This is the upper ply of the sheet that closes a 96-well sample plate. It stops vapour, passes the sealer's heat down, and must stay folded when a corner is peeled back.

Datum: plate centre. The rims sit at 9 mm pitch, 12 along x and 8 along y, with lands 5.8 to 6.8 mm in diameter. The deck is 120 x 80 mm, its corners rounded at 3 mm except for a 5 mm cut at (-60, 40).

Below it lie 5 µm of glue and a 0.05 mm sealant film of the same outline. A flat head presses with 600 N at 175 °C, and the sheet beds down 0.2 mm round the rims. Hand placing may be 2 mm off. Peeling from a corner takes up to 26 N.

Draw it sealed, with the corner at (-60, -40) peeled back 40 mm, the peel line travelling at 47° to x. We need 2,000,000 a year.

A polymer film would spring back, so I use metal: 0.05 mm aluminium 1050-H14. Rolled to a 5 mm radius, its face strains 0.025 / 5 = 0.5%, about three times yield. It relaxes to the curl drawn, 10 mm radius through 130°.

The blank is stamped from strip slit to 80 mm, the deck's width. That reaches 5.1 mm past the outer lands, enough for a sheet laid 2 mm off. It is 122 mm long and leaves a 2 mm lip beyond the deck at +x. Both ends carry the cut-off blade's teeth, 1.6 mm pitch and 0.3 mm deep, in phase, so one cut serves two blanks.

The corner at (-60, -40) stays square and stands 1.2 mm proud of the rounded deck, for fingers to catch. The corner at (-60, 40) is cut to match the plate, which shows up a sheet laid wrong way up.

Sealing leaves a ring 0.2 mm high over each rim.

CAD program (build123d, mm):

```python
"""Foil seal.

The origin is not the plate's centre: it lies on the peel line, at (-32.7, -10.7) from that centre and level with
the flat sealant's underside. +x points to the peeled corner, at 227 degrees to the plate's x; +z is up.
"""

from math import degrees, radians, tan
from build123d import *

PITCH, COLUMNS, ROWS = 9, 12, 8  # 96-well microplate pattern
DECK_L = 120
DECK_W = 80
CUT_CORNER = 5  # marks well A1, as the microplate standard has it
FOIL_T = 0.05
SEALANT_T, GLUE_T = 0.05, 0.005
OVERHANG = 2  # free lip at the right end
SHEET_L, SHEET_W, SHEET_T = DECK_L + OVERHANG, DECK_W, SEALANT_T + GLUE_T + FOIL_T
TOOTH_PITCH, TOOTH_H = 1.6, 0.3  # left by the cut-off blade
IMPRINT_D, DISH_D, IMPRINT_H = 6.9, 5.7, 0.2  # left by each rim under the hot platen; it sags into the mouth
IMPRINT_SLOPE, DISH_SLOPE = 35, 12
RIDGE_W, RIDGE_H, LIP_DROP, LIP_ANGLE = 5, 0.4, 0.8, 35  # the lip rises over the deck's edge and turns down
PEEL_DEPTH, PEEL_WAY = 40, 47  # the peel line: how far from the corner, and which way it travels
CURL_R, CURL_ANGLE = 10, 130  # one even curl without wrinkles
CURL_L = CURL_R * radians(CURL_ANGLE)
WELLS = GridLocations(PITCH, PITCH, COLUMNS, ROWS).locations
PEEL_LINE = Pos(-DECK_L / 2, -DECK_W / 2) * Rot(Z=PEEL_WAY + 180) * Pos(-PEEL_DEPTH, 0)
SHEET_CENTRE = PEEL_LINE.inverse()
RINGS = [(SHEET_CENTRE * well).position for well in WELLS]


def toothed_edge(x):
    """A cut across the web at x, from the front edge to the back."""
    steps = round(2 * SHEET_W / TOOTH_PITCH)
    return [(x + TOOTH_H * (k % 2), -SHEET_W / 2 + k * TOOTH_PITCH / 2) for k in range(steps + 1)]


def sheet_outline():
    """The flat sheet as it is sold. Its cut corner matches the plate's only with the sealant down."""
    left, back = -DECK_L / 2, SHEET_W / 2
    left_end = [(x, y) for x, y in toothed_edge(left) if y < back - CUT_CORNER + TOOTH_H]
    return [*toothed_edge(left + SHEET_L), (left + CUT_CORNER, back), *reversed(left_end)]


def make_blank(low, high):
    """The flat ply between two levels over the sheet's underside."""
    with BuildPart() as blank:
        with BuildSketch(Pos(Z=low) * SHEET_CENTRE):
            Polygon(*sheet_outline(), align=None)
        extrude(amount=high - low)
    return blank.part


def peeled(x, y=0, z=0):
    """Where a point of the flat sheet lies once the corner is curled back."""
    turn = min(max(x, 0), CURL_L) / CURL_R
    return Pos(0, y, CURL_R) * Rot(Y=-degrees(turn)) * Pos(x - CURL_R * turn, 0, z - CURL_R)


def layer(low, high):
    """All that lies between two levels over the sheet's underside, along the curl."""
    stations = (-SHEET_L, 0, CURL_L / 2, CURL_L, PEEL_DEPTH)
    under, over = ([peeled(x, z=z).position for x in stations] for z in (low, high))
    with BuildPart() as band:
        with BuildLine() as section:
            for side in (under, over):
                Line(side[:2])
                ThreePointArc(side[1:4])
                Line(side[3:])
            Line(under[0], over[0])
            Line(under[-1], over[-1])
        extrude(Face(section.wire()), amount=SHEET_L, both=True)
    return band.part


def imprints(level):
    """The rings that the 96 rims leave, on the face at that level."""
    top = level + IMPRINT_H
    outer, inner = ([(d / 2 + (top - z) / tan(radians(slope)), z) for z in (level - IMPRINT_H, top + IMPRINT_H / 4)]
                    for d, slope in ((IMPRINT_D, IMPRINT_SLOPE), (DISH_D, -DISH_SLOPE)))
    corners, band = outer + inner[::-1], layer(level, top)
    with BuildPart() as ring:
        with BuildSketch(Plane.XZ):
            Polygon(*corners, align=None)
        revolve(axis=Axis.Z)
    with BuildPart() as marks:
        with Locations([p for p in RINGS if p.X < -PITCH / 2]):
            add(ring.part)
        for x, y, _ in (p for p in RINGS if p.X >= -PITCH / 2):  # on the flap they bend with the curl
            hoops = [Wire(Edge.make_spline([peeled(x + a.position.X, y + a.position.Y, z).position
                                            for a in PolarLocations(r, 16).local_locations], periodic=True))
                     for r, z in corners]
            add(Solid.make_loft(hoops + hoops[:1], ruled=True))
        add(band, mode=Mode.INTERSECT)
    return marks.part


def lip_profile(low, high):
    """The sealed ply seen from the front: flat, then the ridge and the lip."""
    edge = DECK_L / 2
    path = [Vector(-edge - 1, 0), Vector(edge - RIDGE_W, 0), Vector(edge, RIDGE_H),
            Vector(edge + OVERHANG + 2 * TOOTH_H, -LIP_DROP)]
    under, over = ([p + (0, z) for p in path] for z in (low, high))
    with BuildPart() as profile:
        with BuildSketch(SHEET_CENTRE * Plane.XZ.location):
            with BuildLine():
                for side in (under, over):
                    Line(side[:2])
                    Spline(side[1:], tangents=[(1, 0), (1, -tan(radians(LIP_ANGLE)))])
                Line(under[0], over[0])
                Line(under[-1], over[-1])
            make_face()
        extrude(amount=SHEET_W, both=True)
    return profile.part


low = SHEET_T - FOIL_T
high = SHEET_T

flat = Pos(Z=-low) * make_blank(low, high).faces().sort_by(Axis.Z)[0]
band, lip, bumps, hollows = layer(low, high), lip_profile(low, high), imprints(high), imprints(low)
with BuildPart() as curl:
    for x in sorted([0, CURL_L, *(v.X for v in flat.vertices() if 0 < v.X < CURL_L)]):
        span = flat.intersect(Edge.make_line((x, -SHEET_L), (x, SHEET_L))).edges()[0]
        with BuildSketch(peeled(x, span.center().Y) * Plane.YZ.location):
            Rectangle(span.length, 1)
    loft(ruled=True)
    add(band, mode=Mode.INTERSECT)
with BuildPart() as ply:
    extrude(flat.split(Plane.YZ, Keep.BOTTOM), amount=1, both=True)
    add(lip, mode=Mode.INTERSECT)
    add(curl.part)
    tip = flat.split(Plane.YZ.offset(CURL_L), Keep.TOP)
    extrude(peeled(CURL_L) * Pos(-CURL_L, 0, low) * tip, amount=high - low, dir=Plane(peeled(CURL_L)).z_dir)
    add(bumps)
    add(hollows, mode=Mode.SUBTRACT)

result = ply.part
```
